This cap closes one end of a linear guide carriage and turns its 6.35 mm balls round. 40,000 a year.

Sizes: from the rail's middle, and up from 6 mm above its foot. Rail: 28 wide, top at 17; side grooves at height 8, mouth 7.4, slot 2.5. Ball track, 6.8 across, bends of 5.9 radius: from (14.65, 7.95), 11.8 outward at 40°, then 16.7 square to that, up and inward, to a 9 mm bore at (12.95, 28.33), all 7.5 off the body. A separate guide forms its inner wall, with a bridge 1.5 thick. In the bore, a sleeve 6.8 inside leaves the first 1.5 free.

M3 screws pass at (±24, 26). An M6 grease fitting at (0, 26), 1 N·m, feeds both turns. A 1.2 x 1.6 wire crosses the outer face at height 8 and hooks round the side, below the surface. Rubber strips, 2.1 thick with tops at 3.5, pass through from 16.7 to 23 out; a neck, 1.2 thick under the same top, runs on from each to the rail. A rubber end seal with a steel core covers the outer face. The table is at 36.

A curved track, a thread and several slots in one piece, 40,000 times a year, call for injection moulding. Acetal is tough and slippery enough for the balls. The cap is 58.7 wide, 33.5 high, which stays 2.5 under the table, and 12.6 thick.

The tracks, the guide's nest and the grease groove all open toward the body, so they pull along the rail. The groove keeps 1.2 mm of depth behind the guide's bridge. A tongue at most 2.0 high runs in the rail's 2.5 slot and lifts each ball out, while a sill below guides it.

The grease port is threaded 8.5 deep, since plastic needs the length; its core unscrews. The wire's groove is 1.4 deep in the outer face and 1.8 high, so the wire lies loose below the face. On the side, the draft takes up to 0.18 where the hook lies straight. In a cap 58.5 wide, the groove would be only 1.2 to 1.3 deep there, and the hook could stand up to 0.08 proud. At 58.7 wide, with the groove's floor 27.85 from the middle, it is 1.3 to 1.4 deep, and the hook lies at least 0.02 below the side. The slots for the rubber strips are 2.0 high at the body and grip them by 0.1 there. Pockets from both faces thin the heavy places, so that the cap cools evenly.

CAD program (build123d, mm):

```python
"""End cap."""

from math import copysign, sqrt
from build123d import *

RAIL_W = 28
RAIL_H = 23
BLOCK_H = 42
SLOT_W, MOUTH_W = 2.5, 7.4
TOP = 36
RAIL_TOP = TOP - BLOCK_H + RAIL_H
CHANNEL_X, CHANNEL_Y, CHANNEL_R = RAIL_W / 2 + 1, RAIL_TOP + 1.5, 2.3
SCREW_SPAN = 48
SCREW_Y = 26
SCREW_HOLE = 3.4
BALL_D = 6.35
RACE_X, RACE_Y = 14.5, 8
TILT, TRACK_D, BORE_D, LEAD_IN = 40, 6.8, 9, 0.25
TRACK_SHIFT = Pos(0.15, -0.05)  # sets the track off the raceway, so that balls pass the upper edge of the rail's groove
TURN_R, TURN_RISE, TURN_Z = 5.9, 16.7, 7.5
LOOP = Pos(RACE_X, RACE_Y) * TRACK_SHIFT * Rot(Z=TILT)
BORE = LOOP * Pos(2 * TURN_R, TURN_RISE) * Rot(Z=90)
SLEEVE_D = BORE_D - 0.1
SPIGOT_L = 1.5
CAP_W, CAP_H, CAP_T, CAP_CHAMFER = 58.7, 33.5, 12.6, 2
DRAFT, PLAY = 1, 0.1
SCOOP_PLAY, SILL_X, SCOOP_TIP, TONGUE_TIP = 0.25, 14.3, 5.2, 3.7  # balls meet the tongue at 15 degrees
PORT_Y = 26  # 9 over the rail, so that a grease gun's coupler of 15 goes on
PORT_D = 6
PORT_DEEP = 8.5
PORT_BORE = 3
BRIDGE_W, BRIDGE_T, OIL_W, OIL_DEEP = 4.4, 1.5, 1.8, 1.2
SADDLE_W = 8.6
SADDLE_DRAFT = 3
OIL_NOTCH = LOOP * Pos(2 * TURN_R - SADDLE_W / 2, 12)
STEM_Y, GATE_ROOM = 31.3, 0.8  # the bridge's stem ends in the gate, whose stub has room in the cap
INNER_POCKETS = [(9.8, [(20.4, 5), (24.6, 5), (24.6, 3), (26.7, 3), (26.7, 10.3)])]
OUTER_POCKETS = [(8.4, [(0.8, 20.2), (12.2, 20.2), (8.2, 25), (8.2, 31.8), (1.2, 31.8), (4.8, 28.8), (4.8, 23.2)]),
                 (3.4, [(7, 25.6), (10.1, 25.6), (10.9, 28.8), (13, 30.3), (19.4, 30.3), (19.4, 31.6), (7, 31.6)]),
                 (9.8, [(17.8, 31.8), (17.8, 31), (20.4, 27.9), (22.4, 29.8), (27.2, 29.8), (25.8, 31.8)]),
                 (9.8, [(24.4, 22.7), (27.7, 17), (27.7, 23.4)]),
                 (3.4, [(26.2, 21), (26.2, 15), (25.4, 11), (27.5, 11), (27.5, 21)])]
POCKET_R = 0.5
BAND_T, BAND_H, BAND_R, BAND_GAP, HOOK_L = 1.2, 1.6, 1.8, 0.3, 4
BAND_PLAY = 0.1  # it floats in the caps' grooves, so that the end seals can't bow it
BAND_X = RACE_X - BALL_D / 2 - BAND_GAP - BAND_T / 2
HOOK_X = CAP_W / 2 - BAND_T / 2 - 2 * BAND_PLAY  # twice the play, since the side's draft takes up to 0.18 at the hook
WIPER_IN, WIPER_OUT, WIPER_LOW, WIPER_HIGH = 16.7, 23, 1.4, 3.5
WIPER_RIB = 1.9
WIPER_GRIP = 0.1
ON_BASE, HANGING = (Align.CENTER, Align.CENTER, Align.MIN), (Align.CENTER, Align.CENTER, Align.MAX)


def rounded(corners):
    """A polygon whose corners have radii."""
    with BuildSketch() as s:
        Polygon([(x, y) for x, y, _ in corners], align=None)
        for x, y, r in corners:
            if r:
                fillet(s.vertices().sort_by_distance((x, y, 0))[0], r)
    return s.sketch


def arch(half_width, top, radius):
    """The room for the rail, open below."""
    with BuildSketch() as s:
        RectangleRounded(2 * half_width, 2 * top, radius)
    return s.sketch


def mouth(start):
    """What runs clear between the eased edges of the rail's right groove, from x = start to the cap's leg."""
    apex, half = (RAIL_W - MOUTH_W) / 2 + SCOOP_PLAY * sqrt(2), RACE_Y - WIPER_HIGH
    side = [(start, start - apex), (apex + half, half), (CHANNEL_X + 1, half)]
    with BuildSketch() as s, Locations((0, RACE_Y)):
        Polygon(*[(x, -y) for x, y in side], *side[::-1], align=None)
    return s.sketch


def shield(width, height):
    """Outline of cap and end seal."""
    with BuildSketch() as s:
        Rectangle(width, height, align=(Align.CENTER, Align.MIN))
        chamfer(s.vertices().group_by(Axis.Y)[-1], CAP_CHAMFER)
        chamfer(s.vertices().group_by(Axis.Y)[0], CAP_CHAMFER / 2)
    return s.sketch


def turn_line(start):
    """The balls' way through one turn, from the height start and back to it."""
    across, lead = 2 * TURN_R, TURN_Z - TURN_R
    with BuildLine() as line:
        out = Line((0, 0, start), (0, 0, lead))
        first = TangentArc(out @ 1, (TURN_R, 0, TURN_Z), tangent=out % 1)
        second = TangentArc(first @ 1, (across, TURN_R, TURN_Z), tangent=first % 1)
        climb = Line(second @ 1, (across, TURN_RISE - TURN_R, TURN_Z))
        third = TangentArc(climb @ 1, (across, TURN_RISE, lead), tangent=climb % 1)
        Line(third @ 1, (across, TURN_RISE, start))
    return line.wire()


def track():
    """The room for the balls in the right turn."""
    with BuildPart() as p:
        with BuildSketch(Plane.XY.offset(-SPIGOT_L).rotated((0, 0, 45))):
            Circle(TRACK_D / 2)
        sweep(path=turn_line(-SPIGOT_L))
    return LOOP * p.part


def half_spigot(keep):
    """Half of the short tube that enters the return bore, with a lead-in for the bore and one for the balls."""
    with BuildPart() as p:
        Cylinder(SLEEVE_D / 2, SPIGOT_L, align=HANGING)
        Hole(TRACK_D / 2)
        chamfer(p.edges().group_by(Axis.Z)[0], LEAD_IN)
        split(bisect_by=Plane.YZ.offset(PLAY if keep == Keep.TOP else 0), keep=keep)
    return BORE * p.part


def bridge_line(width):
    """A strip from the port down to the right saddle."""
    port, notch = Vector(0, PORT_Y), OIL_NOTCH.position
    with BuildSketch() as s:
        SlotCenterPoint((port + notch) / 2, notch, width)
    return s.sketch


def elbow(width, inset):
    """A strip under the turn, which stops short of both rows by inset."""
    with BuildSketch() as s:
        with BuildLine():
            FilletPolyline((inset, 0), (2 * TURN_R, 0), (2 * TURN_R, TURN_RISE - inset), radius=TURN_R)
        trace(line_width=width)
    return s.sketch


def guide_blank(play, stem):
    """The right saddle and half the bridge; with play, their nest in the cap."""
    with BuildPart() as saddle:
        with Locations((-play, TURN_RISE + play)):
            Box(CAP_W, CAP_H, TURN_Z + play, align=(Align.MIN, Align.MAX, Align.MIN))
        top = saddle.edges().group_by(Axis.Z)[-1]
        fillet([top.sort_by(Axis.X)[0], top.sort_by(Axis.Y)[-1]], TURN_R + play)
        extrude(elbow(SADDLE_W + 2 * play, -1), CAP_T, dir=(0, 0, 1), taper=SADDLE_DRAFT, mode=Mode.INTERSECT)
    with BuildPart() as p:
        add(LOOP * saddle.part)
        with BuildSketch():
            add(bridge_line(BRIDGE_W + 2 * play))
            with Locations((0, PORT_Y)):
                Rectangle(BRIDGE_W / 2 + play, stem - PORT_Y, align=Align.MIN)
            split(bisect_by=Plane.YZ)
        extrude(amount=BRIDGE_T)
    return p.part


def core_out(corners, depth):
    """A drafted pocket."""
    with BuildPart() as p:
        extrude(rounded([(x, y, POCKET_R) for x, y in corners]), depth, dir=(0, 0, 1))
        draft(p.faces().sort_by(Axis.Z)[1:-1], Plane.XY, copysign(DRAFT, depth))
    return p.part


def cap_hollows():
    """What is open toward the body: nest, track, oil groove and core-outs, right half."""
    with BuildPart() as p:
        add(guide_blank(PLAY, STEM_Y + GATE_ROOM))
        add(track())
        extrude(bridge_line(OIL_W), BRIDGE_T + OIL_DEEP, dir=(0, 0, 1))
        for depth, corners in INNER_POCKETS:
            add(core_out(corners, depth))
    return p.part


def scoop_sections():
    """The scoop's steps, as height of the tip and section. A sill under the balls guides them from the raceway's end;
    the tongue runs in the rail's slot, beside the band, and lifts them; the round back fills the groove's lower half and turns them."""
    half = SLOT_W / 2 - SCOOP_PLAY
    with BuildSketch() as sill:
        add(mouth(SILL_X))
        split(bisect_by=Plane.XZ.offset(-RACE_Y))
    with BuildSketch() as tongue, Locations((BAND_X + BAND_T / 2, RACE_Y)):
        Rectangle(BALL_D / 2, 2 * half, align=(Align.MIN, Align.CENTER))
    with BuildSketch() as back:
        with Locations((RACE_X, RACE_Y)):
            Circle(BALL_D / 2 - SCOOP_PLAY)
        add(mouth(RACE_X - BALL_D / 3))
        split(bisect_by=Plane.YZ.offset(CHANNEL_X + 0.5), keep=Keep.BOTTOM)
        split(bisect_by=Plane.XZ.offset(-RACE_Y - half))
    return (0, sill.sketch), (TONGUE_TIP, tongue.sketch), (SCOOP_TIP, back.sketch)


slot_low, slot_high = WIPER_LOW + WIPER_GRIP, WIPER_HIGH
slot_in, slot_out = WIPER_IN, WIPER_OUT
with BuildPart() as p:
    with BuildSketch():
        add(shield(CAP_W, CAP_H))
        add(arch(CHANNEL_X, CHANNEL_Y, CHANNEL_R), mode=Mode.SUBTRACT)
        Polygon((0, WIPER_RIB), (slot_in, WIPER_RIB), (slot_in, slot_low), (slot_out, slot_low), (slot_out, slot_high), (0, slot_high),
                align=None, mode=Mode.SUBTRACT)  # slot for the bottom seal
    extrude(amount=CAP_T, taper=DRAFT)
    split(bisect_by=Plane.YZ)
    for tip, section in scoop_sections():
        extrude(Pos(Z=tip) * section, CAP_T - tip, taper=DRAFT)
    add(half_spigot(Keep.TOP))
    add(cap_hollows(), mode=Mode.SUBTRACT)
    with BuildSketch(Plane.XZ.offset(-RACE_Y)):  # groove for the band, across the face and round the side
        with Locations((0, CAP_T - HOOK_L - 1)):
            Rectangle(CAP_W, CAP_T, align=Align.MIN)
        with Locations((BAND_X + BAND_T / 2, CAP_T - BAND_T - 2 * BAND_PLAY)):
            RectangleRounded(HOOK_X - BAND_X - BAND_T - BAND_PLAY, CAP_T, BAND_R - BAND_T / 2, align=(Align.MIN, Align.MAX), mode=Mode.SUBTRACT)
    extrude(amount=BAND_H / 2 + PLAY, both=True, mode=Mode.SUBTRACT)
    for depth, corners in OUTER_POCKETS:
        add(Pos(Z=CAP_T) * core_out(corners, -depth), mode=Mode.SUBTRACT)
    with Locations((SCREW_SPAN / 2, SCREW_Y)):
        Cone(SCREW_HOLE / 2 - 0.1, SCREW_HOLE / 2 + 0.1, CAP_T, align=ON_BASE, mode=Mode.SUBTRACT)
    mirror(about=Plane.YZ)
    with Locations((0, PORT_Y, CAP_T)):  # grease port, M6
        CounterBoreHole(PORT_BORE / 2, PORT_D / 2, PORT_DEEP)

result = p.part
```
